Two of these clamp a threaded plastic sensor in a sheet steel bracket, one on each side, and set how far it stands out.
- Thread: M30 x 1.5, running on 34.5 mm of male thread in glass-filled plastic.
- Bracket: 3 mm thick, hole 30.5 mm. Both nuts and the bracket must leave 15 mm of setting travel, so a nut can be at most 8 mm high.
- Fitters use a 36 mm open spanner.
- Tightening is 5 N m, which clamps with about 830 N; some will pull 10 N m.
- It must slide over a label 28.2 mm across at the sensor's end.
- Coolant and washdown, -25 to +70 °C; light, as sensors ride on grippers.
- 100,000 a year.

At 100,000 a year a moulded nut pays for a tool with an unscrewing core, and PA6-GF30 keeps it light. The nut is 5 mm high, so a pair leaves 34.5 - 10 - 3 = 21.5 mm of travel.

The thread is countersunk 0.4 mm at each end, which helps it start and leaves 4.2 mm engaged. At 10 N m, 1,670 N spread over π × 30 × 4.2 mm is about 4 MPa. Against the bracket, the ring between the 30.5 mm hole and the 36 mm flats has about 290 mm², so the pressure is about 6 MPa.

The hexagon measures 36 mm at the flat face and tapers by 0.75° a side, so it leaves the mould from that face. The other face has a 20° bevel that takes off the sharp corners. The upright edges are rounded to 0.5 mm.

The model, in CadQuery:

```python
"""Nut."""

from math import cos, radians, sin, tan
import cadquery as cq

DRAFT = 0.75
SLOPE = tan(radians(DRAFT))
THREAD_D = 30
NUT_AF, NUT_H, NUT_BEVEL, NUT_SINK, NUT_R = 36, 5, 20, 0.4, 0.5

bore, flat, corner = THREAD_D / 2, NUT_AF / 2 - 2 * NUT_H * SLOPE, NUT_AF / 2 + NUT_H
hex_r = NUT_AF / 2 / cos(radians(30))
hexagon = (
    cq.Sketch()
    .polygon([(hex_r * cos(radians(a)), hex_r * sin(radians(a))) for a in range(0, 360, 60)]
             + [(hex_r, 0)])
    .vertices()
    .fillet(NUT_R)
)
profile = (
    cq.Workplane("XZ")
    .polyline([(bore, NUT_SINK), (bore + NUT_SINK, 0), (corner, 0),
               (corner, NUT_H - (corner - flat) * tan(radians(NUT_BEVEL))), (flat, NUT_H),
               (bore + NUT_SINK, NUT_H), (bore, NUT_H - NUT_SINK)])
    .close()
    .revolve(360, (0, 0, 0), (0, 1, 0))
)
nut = cq.Workplane("XY").placeSketch(hexagon).extrude(NUT_H, taper=DRAFT).intersect(profile)

result = nut
```
